Eight sealed battery blocks, 35 kg each, have to hang between two cross beams of a rail cart and be lifted out from above. Standing in two rows of four, they take up 729 x 523 mm. Under them lies an acid-proof rubber mat, 723 x 517 mm and 6 mm thick, with two 20 mm holes on its lengthwise centre line, 180 mm either side of the middle. From the pack's centre, the beams offer threaded M10 holes at 465 mm to each end, on the centre line and 210 mm to either side, and their lower flanges end at 440 mm. The flanges' undersides are 240 mm above the rail head, and nothing may hang below 40 mm. Hold-down bolts, M10, need fixing points at 405 mm lengthwise and 131.5 mm across. Jolts at rail joints add half the blocks' weight, and any water must run out. Twenty are needed a year.

Hanging the pack under the beams leaves its top open for lifting. I fold one pan from 5 mm S235 sheet, 735 x 529 mm inside, which gives the blocks 3 mm all round. The bends have an inside radius of 6 mm, and the mat lifts the blocks' lower edges clear of them. It is 183 mm deep and so ends 57 mm above the rail head.

The two ends rise the full depth and turn outward into 135 mm lips under the beams. The pan's own 34 kg and the mat's 3 kg hang there too, so each lip takes half of 317 kg x 9.81 x 1.5, or 2.3 kN, at 92.5 mm from its row of bolts. Over the 479 mm left between the holes that is about 108 MPa. The lips also hold the four hold-down holes, so no brackets are added.

The long sides are only 120 mm high, enough to keep the blocks in place. The corners are left open, which lets the pan be laser-cut and folded without welding. Two 20 mm holes in the floor, right under the mat's, drain it.

The model, in CadQuery:

```python
"""Battery tray. x runs lengthwise from the pack's centre; z = 0 is the pan's underside, 57 mm above the rail head."""

import cadquery as cq

RAIL_H = 107
DECK_T = 10
DECK_Z = RAIL_H + 500
UNDER = DECK_Z - DECK_T
HATCH_X = 570
STATIONS = [(-3700, 1), (-2750, 1), (-1850, 1), (-900, -1), (50, 1), (1090, -1), (1850, -1), (2750, 1), (3700, -1)]
BATTERY_STATIONS = (4, 5)
BEAM_H = 250
BLOCK_L = 180
BLOCK_W = 260
PACK = 3
BLOCK_Y = (BLOCK_W + PACK) / 2
TRAY_T, TRAY_R, TRAY_Z, TRAY_SIDE, TRAY_LIP = 5, 6, 164, 120, 135
TRAY_L, TRAY_W = 4 * BLOCK_L + 5 * PACK + 2 * TRAY_T, 2 * BLOCK_W + 3 * PACK + 2 * TRAY_T
TRAY_H = UNDER - BEAM_H - TRAY_Z
TRAY_BOLT_IN, TRAY_BOLT_YS = 55, (-210, 0, 210)  # from a beam's back
TRAY_BOLT_X = HATCH_X - STATIONS[BATTERY_STATIONS[0]][0] - TRAY_BOLT_IN
CLAMP_X = 405
CLEARANCE = {3: 3.4, 4: 4.5, 5: 5.5, 6: 6.6, 8: 9, 10: 11, 12: 13.5, 16: 17.5, 20: 22}


def pan(length, width, t, r, end_h, side_h, lip):
    """A folded pan: ends across x, with outward lips, and sides across y."""
    outer = r + t
    ends = (
        cq.Workplane("XZ")
        .moveTo(0, 0)
        .hLineTo(length / 2 - outer)
        .tangentArcPoint((outer, outer))
        .vLineTo(end_h - t - r)
        .tangentArcPoint((r, r))
        .hLineTo(length / 2 + lip)
        .vLineTo(end_h)
        .hLineTo(length / 2 + r)
        .tangentArcPoint((-outer, -outer))
        .vLineTo(outer)
        .tangentArcPoint((-r, -r))
        .hLineTo(0)
        .mirrorY()
        .extrude(pan_arm(width, t, r), both=True)
    )
    sides = (
        cq.Workplane("YZ")
        .moveTo(0, 0)
        .hLineTo(width / 2 - outer)
        .tangentArcPoint((outer, outer))
        .vLineTo(side_h)
        .hLineTo(width / 2 - t)
        .vLineTo(outer)
        .tangentArcPoint((-r, -r))
        .hLineTo(0)
        .mirrorY()
        .extrude(pan_arm(length, t, r), both=True)
    )
    return ends.union(sides)


def pan_arm(size, t, r):
    """Half the width of a pan's wall: it stops short of the next bend."""
    return size / 2 - r - t - t / 2


TRAY_HOLES = [(s * TRAY_BOLT_X, y) for s in (-1, 1) for y in TRAY_BOLT_YS] + [(sx * CLAMP_X, sy * BLOCK_Y) for sx in (-1, 1) for sy in (-1, 1)]
TRAY_DRAINS = [(x, 0) for x in (-BLOCK_L, BLOCK_L)]

result = (
    pan(TRAY_L, TRAY_W, TRAY_T, TRAY_R, TRAY_H, TRAY_SIDE, TRAY_LIP)
    .copyWorkplane(cq.Workplane("XY", origin=(0, 0, TRAY_H)))
    .pushPoints(TRAY_HOLES)
    .hole(CLEARANCE[10], TRAY_T)
    .copyWorkplane(cq.Workplane("XY", origin=(0, 0, TRAY_T)))
    .pushPoints(TRAY_DRAINS)
    .hole(20, TRAY_T)
)
```
